Six hundred chucks a year have to be centred on A2-6 lathe spindles. The chuck's rear offers a 170 H6 recess, 5 mm deep, with four M6 threads on a 150 mm circle at 30, 150, 210 and 330 degrees; its floor is the datum. The spindle nose has a taper of 106.375 mm at its flange face, 7.125 degrees a side, and a 19.05 mm drive button on a 133.4 mm circle, at 0 degrees. Six M12 bolts on that same circle, at 60, 90, 120, 240, 270 and 300 degrees, clamp chuck and spindle together. Up to 20 mm may lie between datum and flange. A 111 mm ring inside the chuck stops against this part with 23.2 kN, and a 66 mm barrel reaches 1 mm into it. It must come out of the recess again without damage.

Centring rests on two fits, an outer spigot and an inner taper, that must run true to each other. The plate is turned from 42CrMo4, hardened, and the taper and faces are ground true to the spigot.

It is 170 js5 across and 17 mm thick, so it stands 12 mm out of the recess. The taper runs right through, with a 1 mm lead-in at the flange side, and narrows to 102.1 mm at the front. The barrel enters easily, while the 111 mm ring still lands on a band about 4 mm wide.

The four M6 heads sit 6.5 mm deep, clear of the spindle flange, with 10.5 mm of plate beneath them. These screws only draw the plate in; the M12 bolts carry the clamping. Two opposite 19.5 mm pockets keep the plate balanced, and either takes the drive button. A fit this close won't pull out by hand, so two M8 threads let screws jack it off the recess floor.

CAD program (build123d, mm):

```python
"""Adapter plate."""

import math
from build123d import *

EDGE = 0.5  # chamfer at the mouths of the jacking threads; the rim's edges get twice this
CLEAR = {5: 5.5, 6: 6.6, 12: 13.5}
BOLT = 12
BOLT_PCD = 133.4
BOLT_ANGLES = (60, 90, 120, 240, 270, 300)
RECESS_D = 170
MOUTH = 1  # lead-in of the taper at the flange side
M6_SINK_D, M6_SINK = 11, 6.5
PLATE_D, PLATE_T = RECESS_D, 17  # js5 in the H6 recess: the fit centres the chuck
TAPER_D, TAPER_ANGLE, BUTTON_D, BUTTON_DEEP = 106.375, 7.125, 19.5, 8.5  # A2-6 nose
TAPER_SMALL = TAPER_D - 2 * PLATE_T * math.tan(math.radians(TAPER_ANGLE))
PLATE_SCREW = 6
PLATE_PCD = 150
PLATE_ANGLES = (30, 150, 210, 330)
JACK, JACK_ANGLES = 8, (45, 225)  # jacking threads lift the plate out of the recess
FLIP = Rot(180, 0, 0)


def circle_of(pcd, angles, z=0):
    return [Pos(0, 0, z) * Rot(0, 0, a) * Pos(pcd / 2, 0, 0) for a in angles]


def turned(outline):
    """The blank that an outline of (radius, z) sweeps."""
    with BuildPart() as blank:
        with BuildSketch(Plane.XZ):
            Polygon(*outline, align=None)
        revolve(axis=Axis.Z)
    return blank.part


r, taper = PLATE_D / 2, math.tan(math.radians(TAPER_ANGLE))
with BuildPart() as plate:
    add(turned([(TAPER_D / 2 - MOUTH * taper, MOUTH - PLATE_T), (TAPER_D / 2 + MOUTH * (1 - taper), -PLATE_T),
                (r - 2 * EDGE, -PLATE_T), (r, 2 * EDGE - PLATE_T), (r, -2 * EDGE), (r - 2 * EDGE, 0), (TAPER_SMALL / 2, 0)]))
    with Locations(circle_of(BOLT_PCD, BOLT_ANGLES)):
        Hole(CLEAR[BOLT] / 2)
    with Locations([place * FLIP for place in circle_of(PLATE_PCD, PLATE_ANGLES, -PLATE_T)]):
        CounterBoreHole(CLEAR[PLATE_SCREW] / 2, M6_SINK_D / 2, M6_SINK)
    with Locations([place * FLIP for place in circle_of(PLATE_PCD, JACK_ANGLES, -PLATE_T)]):
        CounterSinkHole(JACK / 2, JACK / 2 + EDGE, counter_sink_angle=90)
    with Locations(circle_of(BOLT_PCD, (0, 180), -PLATE_T)):  # either pocket takes the drive button; two keep the balance
        Hole(BUTTON_D / 2, BUTTON_DEEP)

result = plate.part
```
